- One of two side rails under the seat of a weight bench.
- Datum: the main pivot, an M12 bolt through the rail's rear end.
- A second M12 bolt, 307 mm ahead, rests the front of the seat on a link.
- Two steel straps, 30 mm wide, cross the pair at 80 and 275 mm. They are welded on top and carry the cushion.
- Sideways there is 14 mm between the frame's cheek and a nylon washer, and the rail must turn freely there.
- Both open ends take plastic caps with 10 mm stems.
- Worst case: 2,670 N on the pair, all through the strap at 80 mm.
- Two per bench, so 40,000 a year.

Width is scarce and height is not, so the rail is a flat tube on edge: 13 mm wide, with 1 mm of side play, and 25 mm high. With all the load on the rear strap, the pivot carries 2,670 x 227 / 307 = 1,974 N. Over 80 mm that is 158 Nm, or 79 Nm a rail. A 1.5 mm wall gives 576 mm³ and 137 MPa, well under the 235 MPa of mild steel.

Both bolt holes are 12.5 mm, so a coated rail still turns on its bolt. They lie at the ends of the span, where bending is least. The tube runs 19 mm past each hole, which leaves the cap's stem 3 mm clear of the bolt. That makes 345 mm in all.

It is sawn and drilled stock tube, welded to the straps and powder coated.

The model, in CadQuery:

```python
"""Seat rail."""

import cadquery as cq

SEAT_RAIL = (25, 13, 1.5)
M12_HOLE = 12.5
RAIL_TAIL = 19
LINK_AT = 307


def outline(size, inset=0):
    """The outside of a tube's section, or a line so far inside it."""
    return (
        cq.Sketch()
        .rect(size[0] - 2 * inset, size[1] - 2 * inset)
        .vertices()
        .fillet(max(2 * size[2] - inset, 0.8))
    )


def tube(size, start, end):
    """A sawn tube along z."""
    section = cq.Workplane("XY", origin=(0, 0, start))
    bore = section.placeSketch(outline(size, size[-1])).extrude(end - start)
    return section.placeSketch(outline(size)).extrude(end - start).cut(bore)


holes = (
    cq.Workplane("XZ")
    .pushPoints([(0, 0), (0, LINK_AT)])
    .circle(M12_HOLE / 2)
    .extrude(SEAT_RAIL[1], both=True)
)

result = tube(SEAT_RAIL, -RAIL_TAIL, LINK_AT + RAIL_TAIL).cut(holes)
```
